On a lift table, this pin fixes a pallet's position in both directions; a second pin elsewhere only stops it turning.

- Pallet side: a hardened 12 H7 bush, whose lower end comes to rest 12 mm above the table. The pin may reach 22 mm.
- Free movement in the bush: 0.04 mm at most.
- The pallet arrives up to 1 mm out of place and is pushed straight while it still stands on its belts: about 120 N sideways.
- Table side: aluminium, 15 mm thick, with an 8 H7 hole right through and room for a nut below.
- A few lifts a minute over two shifts. A worn pin must be replaceable on the line without touching its seat.
- 400 a year, plus spares.

Sliding into a hard bush all day calls for a hard skin on a tough core, so the pin is turned from 16MnCr5, case-hardened and ground. The head is 11.988 mm, a g6 fit that leaves at most 0.035 mm in the bush. Its top 4 mm taper to 9.5 mm and catch a pallet that is 1.25 mm out.

The shank is an 8 g6 slip fit, so a worn pin slides out and the seat survives. It is drawn at 7.99 mm and ground to between 7.986 and 7.995 mm; at 7.98 mm it would be 0.006 mm under that fit's lower limit, and looser in its seat by as much. It is 13 mm long in a 15 mm plate, so the nut on the M6 end bears on the plate and pulls the shoulder down. An undercut, 1.3 mm wide and 7.4 mm in diameter, lets the grinding wheel run out under the shoulder. There the side push gives 120 × 22 / 39.8, about 66 MPa at most. Two flats 10 mm across hold the pin while the nut is tightened; they start 2 mm up and leave the shoulder whole.

CAD program (build123d, mm):

```python
"""Round pin."""

from build123d import *

LEAD_IN = 0.5  # chamfer at the shank's lower end
POST_D, POST_H, POST_FLATS = 12, 22, 10
POST_THREAD, RELIEF_D, RELIEF_W = 6, 4.6, 2  # thread relief
ROUND_PLAY = 0.012
ROUND_D = POST_D - ROUND_PLAY
PIN_TIP_D, PIN_TAPER_H = 9.5, 4
PIN_FLAT_Z, PIN_FLAT_H = 2, 6  # the flats leave the shoulder whole
PIN_SEAT = 8
PIN_SEAT_PLAY = 0.01  # 8 g6 allows 0.005 to 0.014
PIN_SHANK = 13
PIN_STUB = 23
PIN_UNDERCUT_D, PIN_UNDERCUT_W = 7.4, 1.3  # run-out for the grinding wheel
UP = (Align.CENTER, Align.CENTER, Align.MIN)


def half_section(*points):
    """A turned piece's section, as (radius, z)."""
    with BuildSketch(Plane.XZ) as section:
        Polygon(*points, align=None)
    return section.sketch


def spanner_flats(across, height, z=0):
    """Cutter for two flats that face +x and -x."""
    with BuildPart() as cutter:
        with Locations((across, 0, z), (-across, 0, z)):
            Box(across, 2 * across, height, align=UP)
    return cutter.part


def stub_section(start, end):
    """A threaded stub from z = start down to z = end, with its relief and chamfer."""
    r, root = POST_THREAD / 2, RELIEF_D / 2
    return [(0, end), (root, end), (r, end + r - root), (r, start - RELIEF_W), (root, start - RELIEF_W), (root, start)]


def pin_section(head):
    r, seat, neck = head / 2, (PIN_SEAT - PIN_SEAT_PLAY) / 2, PIN_UNDERCUT_D / 2
    shank = [(seat - LEAD_IN, -PIN_SHANK), (seat, LEAD_IN - PIN_SHANK), (seat, -PIN_UNDERCUT_W), (neck, -PIN_UNDERCUT_W), (neck, 0)]
    return half_section(*stub_section(-PIN_SHANK, -PIN_STUB), *shank, (r, 0), (r, POST_H - PIN_TAPER_H), (PIN_TIP_D / 2, POST_H), (0, POST_H))


with BuildPart() as pin:
    revolve(pin_section(ROUND_D), Axis.Z)
    add(spanner_flats(POST_FLATS, PIN_FLAT_H, PIN_FLAT_Z), mode=Mode.SUBTRACT)

result = pin.part
```
